- Job: holds a spray hose under a drone's folding arm, and stops a sliding lock sleeve.
- Sits on a round aluminium collar of 38 mm. Datum: the collar's axis.
- Hose: 8 mm outside, parallel to the axis and 33 mm from it. It must slide lengthwise when the arm folds.
- Sleeve: its end face, 38.2 to 42.4 mm across, is pushed against the guide by hand.
- Free length on the collar: 8 mm.
- Wet with crop spray, in sun, 0 to 40 °C.
- 1,200 a year.

The loads are a hose's weight and a push by hand, so a small plastic ring will do. At 1,200 a year an injection mould pays, and PA6 is tough enough for the knocks of the sleeve.

The ring's bore is 38.2 mm, which leaves 0.1 mm all round for glue on the collar. Its outside is 43 mm, just more than the sleeve's end face, so the sleeve meets it over nearly its whole width. The ring is 3.5 mm wide and uses less than half of the free length.

The eye stands 33 mm from the axis with an 8.6 mm hole, so the hose slides with 0.6 mm of play. Around the hole's outer side 2.7 mm of wall is left, close to the ring's 2.4 mm, so these two cool alike. The neck between hole and bore is solid, 9.6 mm long, 14 mm broad and 3.5 mm thick, and cools last. The mould's gate therefore belongs at the neck, to feed it as it shrinks; a slight sink mark beyond the ring touches neither sleeve nor hose. Fillets of 3 mm join eye and ring. The shape is the same on both sides of its middle plane, where the mould parts.

CAD program (build123d, mm):

```python
"""Hose guide."""

from build123d import *

BOND = 0.2
COLLAR_R = 19
HOSE_D, HOSE_DROP, EYE_D = 8, 33, 14
GUIDE_W, GUIDE_R = 3.5, 21.5
DOWN = (Align.CENTER, Align.CENTER, Align.MAX)
CUT = Mode.SUBTRACT


def hole(d, depth=None):
    """A plain hole down from the current locations; through, if it has no depth."""
    Cylinder(d / 2, depth or 600, align=DOWN if depth else Align.CENTER, mode=CUT)


bore_r = COLLAR_R + BOND / 2
outer_r = GUIDE_R
width = GUIDE_W
edge = 0.5

with BuildPart() as ring:
    with BuildSketch() as plan:
        Circle(outer_r)
        with Locations(((HOSE_DROP + bore_r / 2) / 2, 0)):
            SlotCenterToCenter(HOSE_DROP - bore_r / 2, EYE_D)
        fillet([v for v in plan.vertices() if abs(v.Y) > 1 and v.X < HOSE_DROP - 1], 3)
    extrude(amount=width / 2, both=True)
    fillet([e for e in ring.edges() if abs(e.center().Z) > width / 2 - 0.01], edge)
    hole(2 * bore_r)
    with Locations((HOSE_DROP, 0)):
        hole(HOSE_D + 0.6)

result = ring.part
```
